- Fixed internal gear of a 50:1 strain wave reducer; the flexible cup inside it drives the output.
- Datum: the face that seats on the bearing race.
- Cup: 100 teeth, module 0.5, 40 HRC; root radius 24.95 mm and tip radius 25.75 mm when round. It is sprung 0.45 mm outward at two opposite zones. Its teeth lie from 4.5 to 11.1 mm above the datum.
- Race: 70 mm outside, 56 mm bore 2.5 mm deep, four M2 threads on 64 mm, 90° apart. The bore's mouth is recessed to 58.7 mm, 0.75 mm deep, for a 56 x 1 mm O-ring, which the ring's seating face squeezes.
- Twelve M3 screws pass through on the same circle, 30° apart, with each M2 midway between two of them.
- Motor housing: seats 9.5 mm above the datum, with a 58 mm H7 recess 2.5 mm deep.
- Torque: 17 N m rated, 69 N m momentary. Backlash 20 arc seconds at most.
- Yearly need: 2,000.

For 50:1 with a 100-tooth cup the ring needs 102 teeth. Their tips lie on 51.0 mm and their roots on 52.6 mm, which leaves 0.1 mm beyond the sprung cup's tips. Each gap follows the path of the cup's tooth plus 0.001 mm a flank: 0.002 / 25.85 rad is 16 arc seconds.

The ring is forged 42CrMo4 at 30 HRC, softer than the cup that slides on it. At 2,000 a year a broach pays for the special gap shape. Below the 6 mm wide teeth the bore opens to 53.5 mm, so the broach runs out freely and the cup has room.

The 58 mm pilot, 2 mm high, and the 55.99 mm spigot are ground true to the teeth, so that cup and ring run on one centre. The M2 heads sink into counterbores 2.3 mm deep, clear of the motor housing.

CAD program (FreeCAD, mm):

```python
"""Circular spline."""

import math
import FreeCAD as App
import Part
from FreeCAD import Vector

body_d = 70  # h7
edge = 0.3  # chamfers and lead-ins
deburr = 0.1
bolt_circle = 64
mount_count, mount_hole = 12, 3.5  # for the joint's M3 screws
mount_angle = 180 / mount_count
join_count = 4
join_hole, join_seat_d, join_seat_depth = 2.4, 4.2, 2.3
module, pressure_angle = 0.5, 20
cup_teeth, ring_teeth = 100, 102
deflection = 0.9 * module  # of the cup, on the radius, over the ball bearing that springs it
tooth_height = 0.8
tooth_thinning = 0.25
tip_clearance = 0.1
flank_play = 0.001  # 16 arc seconds of backlash: cups and rings are gauged and paired, and each pair gets a cam of its size group
ring_addendum, tip_relief = 0.35, 0.05  # the ring's flank falls back toward its tip, so that teeth enter freely when torque winds the cup up
tooth_end = 0.8  # height of the chamfer on the upper ends of the teeth
cup_bore = 49
rim_wall = 0.45
cup_root_r = cup_bore / 2 + rim_wall
cup_tip_r = cup_root_r + tooth_height
rim_middle = cup_root_r - rim_wall / 2
cup_shift = (cup_root_r - module * cup_teeth / 2) / module + 1.25
spline_height = 9.5
pilot_d, pilot_height, pilot_root_r = 58, 2, 0.2  # h7
ring_width = 6  # of the teeth
pocket_d = 53.5  # room for the cup
spigot_d, spigot_length, spigot_play = 56, 2.2, 0.01
ring_tip_r = cup_root_r + deflection + tip_clearance
ring_root_r = cup_tip_r + deflection + tip_clearance
axis = Vector(0, 0, 1)


def oval(d, wave=deflection):
    """A circle of diameter d, sprung out by wave along x and in by as much along y."""
    return Part.Ellipse(Vector(0, 0, 0), d / 2 + wave, d / 2 - wave).toShape()


def round_the_oval(d, count):
    """Evenly spaced places on an oval, each with its x axis pointing outward."""
    path = oval(d)
    places = []
    for k in range(count):
        s = path.getParameterByLength(path.Length * k / count)
        along = path.tangentAt(s)
        places.append(App.Placement(path.valueAt(s), App.Rotation(along.cross(axis), along, axis, "ZXY")))
    return places


def half_tooth(r):
    alpha = math.radians(pressure_angle)
    beta = math.acos(module * cup_teeth / 2 * math.cos(alpha) / r)
    at_pitch = (math.pi / 2 + 2 * cup_shift * math.tan(alpha) - tooth_thinning / module) / cup_teeth
    return r * (at_pitch + math.tan(alpha) - alpha - math.tan(beta) + beta)


def flank_sweep():
    """A cup tooth's flank as its gap in the ring sees it, step by step from the long axis to the short; last, the track of its tip."""
    steps, radii = 10 * cup_teeth, [cup_root_r + tooth_height * k / 8 for k in range(9)]
    flank = [Vector(r - rim_middle, half_tooth(r), 0) for r in radii]
    places = round_the_oval(2 * rim_middle, steps)[:steps // 4]
    seen = [App.Placement(Vector(0, 0, 0), App.Rotation(axis, -360 * k / steps * cup_teeth / ring_teeth)) * place
            for k, place in enumerate(places)]
    flanks = [[place.multVec(point) for point in flank] for place in seen]
    return [*flanks, [line[-1] for line in flanks]]


def half_gap(r, sweep):
    """Half the width of a gap in the ring at radius r: the envelope of the cup tooth's path, its play, and the relief at the tip."""
    swept = max(a.y + (b.y - a.y) * (r - a.x) / (b.x - a.x) for line in sweep for a, b in zip(line, line[1:]) if (a.x - r) * (b.x - r) < 0)
    return swept + flank_play + tip_relief * max(1 - (r - ring_tip_r) / ring_addendum, 0) ** 2


def ring_gap():
    """The outline of one gap in the ring: double-arc flanks and a round root, closed inside the tips. A third of the cup's teeth lie on them at once."""
    knee, foot = ring_tip_r + ring_addendum, cup_tip_r + deflection - tip_clearance / 5
    sweep = flank_sweep()
    flank = [(r, half_gap(r, sweep)) for r in (ring_tip_r, (ring_tip_r + knee) / 2, knee, (knee + foot) / 2, foot)]
    points = [Vector(r, -half, 0) for r, half in flank]
    points += [Vector(ring_root_r, 0, 0)]
    points += [Vector(r, half, 0) for r, half in flank[::-1]]
    arcs = [Part.Arc(*points[k:k + 3]).toShape() for k in range(0, len(points) - 1, 2)]
    inside = Part.makePolygon([points[-1], Vector(ring_tip_r - module, 0, 0), points[0]])
    return Part.Wire([*arcs, *inside.Edges])


def lines(*points):
    """Edges from point to point, each given by its radius and height."""
    return Part.makePolygon([Vector(r, 0, z) for r, z in points]).Edges


def arc(*points):
    return Part.Arc(*[Vector(r, 0, z) for r, z in points]).toShape()


def turned(edges):
    """The solid of revolution of a closed section."""
    return Part.Face(Part.Wire(edges)).revolve(Vector(0, 0, 0), axis, 360)


def round_the_axis(shape, count, start=0):
    return [shape.rotated(Vector(0, 0, 0), axis, start + 360 * k / count) for k in range(count)]


outside, top, spigot = body_d / 2, spline_height + pilot_height, (spigot_d - spigot_play) / 2
pilot, pocket = pilot_d / 2, pocket_d / 2
bend = pilot_root_r * (1 - math.sqrt(0.5))
spline = turned([
    *lines((spigot + pilot_root_r, 0), (outside - edge, 0), (outside, edge), (outside, spline_height - edge),
           (outside - edge, spline_height), (pilot + pilot_root_r, spline_height)),
    arc((pilot + pilot_root_r, spline_height), (pilot + bend, spline_height + bend), (pilot, spline_height + pilot_root_r)),
    *lines((pilot, spline_height + pilot_root_r), (pilot, top - edge), (pilot - edge, top), (ring_root_r + deburr, top),
           (ring_tip_r, top - tooth_end), (ring_tip_r, top - ring_width + edge), (ring_tip_r + edge, top - ring_width),
           (pocket, top - ring_width), (pocket, -spigot_length), (spigot - edge, -spigot_length),
           (spigot, -spigot_length + edge), (spigot, -pilot_root_r)),
    arc((spigot, -pilot_root_r), (spigot + bend, -bend), (spigot + pilot_root_r, 0)),
])

cutter = Part.Face(ring_gap()).extrude(Vector(0, 0, top))
spline = spline.cut(round_the_axis(cutter, ring_teeth))

mount_r, join_r, seat_r = mount_hole / 2, join_hole / 2, join_seat_d / 2
mount = turned(lines((0, 0), (mount_r + deburr, 0), (mount_r, deburr), (mount_r, spline_height - deburr),
                     (mount_r + deburr, spline_height), (0, spline_height), (0, 0)))
join = turned(lines((0, 0), (join_r + deburr, 0), (join_r, deburr), (join_r, spline_height - join_seat_depth),
                    (seat_r, spline_height - join_seat_depth), (seat_r, spline_height - deburr),
                    (seat_r + deburr, spline_height), (0, spline_height), (0, 0)))
on_circle = Vector(bolt_circle / 2, 0, 0)
spline = spline.cut([*round_the_axis(mount.translated(on_circle), mount_count, mount_angle),
                     *round_the_axis(join.translated(on_circle), join_count)])

result = spline
Part.show(result)
```
